An upright worm shaft runs in two opposed angular contact bearings, 17 × 40 × 12 mm, in an oil-filled aluminium gearcase, and one of these parts closes the bore at each end, 400 a year. Each bearing's outer ring lies 6 mm below the case's face in a 40 mm bore, with a shim pack of about 0.5 mm on it that sets the bearings; the face has four M5 holes on a 52 mm circle. The part must hold the ring against 3.6 kN of thrust and keep the oil in, and the lower one sits in a 64 mm round window in a 20 mm base plate.

The cap pushes on a ring and seals a bore, so it is one simple turned piece in 6061.

Its spigot is 39.96 mm across and 5.5 mm long, which with the 0.5 mm shim reaches the ring exactly. A 33 mm recess, 1.5 mm deep, leaves only a rim to press on the outer ring, so the turning inner ring can't touch.

An O-ring of 1.5 mm cord lies in a groove 2 mm wide and 37.7 mm across. The gap to the bore is 1.15 mm, so the cord is squeezed by about 23 %. It seals on the bore, and changing the shims does not affect it.

The flange is 62 mm across, 1 mm clear all round in the window, and 6 mm thick. Four 5.5 mm holes take the screws, each with 0.9 kN of the thrust. Cap and screw heads together stay inside the base plate's thickness.

The model, in CadQuery:

```python
"""End cap."""

import cadquery as cq

SLIP = 0.04
LEAD_IN = 0.5
SHIM_T = 0.5
CLEAR = {5: 5.5, 6: 6.6, 8: 9, 10: 11, 12: 13.5}
CORD_GROOVE = 2
CORD_DEPTH = 1.15

END_PCD = 52
BORE_D = 40
RECESS_D, RECESS_Z = 33, -4
FLANGE_D, FLANGE_T = 62, 6
CORD_Z = -3
start = SHIM_T - 6
screw = 5

spigot = (
    cq.Workplane("XY", origin=(0, 0, start))
    .circle((BORE_D - SLIP) / 2)
    .extrude(-start)
    .cut(
        cq.Workplane("XY", origin=(0, 0, start))
        .circle(RECESS_D / 2)
        .extrude(RECESS_Z - start)
    )
    .faces("<Z")
    .edges()
    .chamfer(LEAD_IN)
)

cord_groove = (
    cq.Workplane("XY", origin=(0, 0, CORD_Z - CORD_GROOVE / 2))
    .circle(FLANGE_D / 2)
    .circle(BORE_D / 2 - CORD_DEPTH)
    .extrude(CORD_GROOVE)
)

flange = (
    cq.Workplane("XY")
    .circle(FLANGE_D / 2)
    .extrude(FLANGE_T)
    .edges("%CIRCLE")
    .chamfer(LEAD_IN)
)

holes = (
    cq.Workplane("XY")
    .polarArray(END_PCD / 2, 45, 360, 4)
    .circle(CLEAR[screw] / 2)
    .extrude(FLANGE_T)
)

result = spigot.cut(cord_groove).union(flange).cut(holes)
```
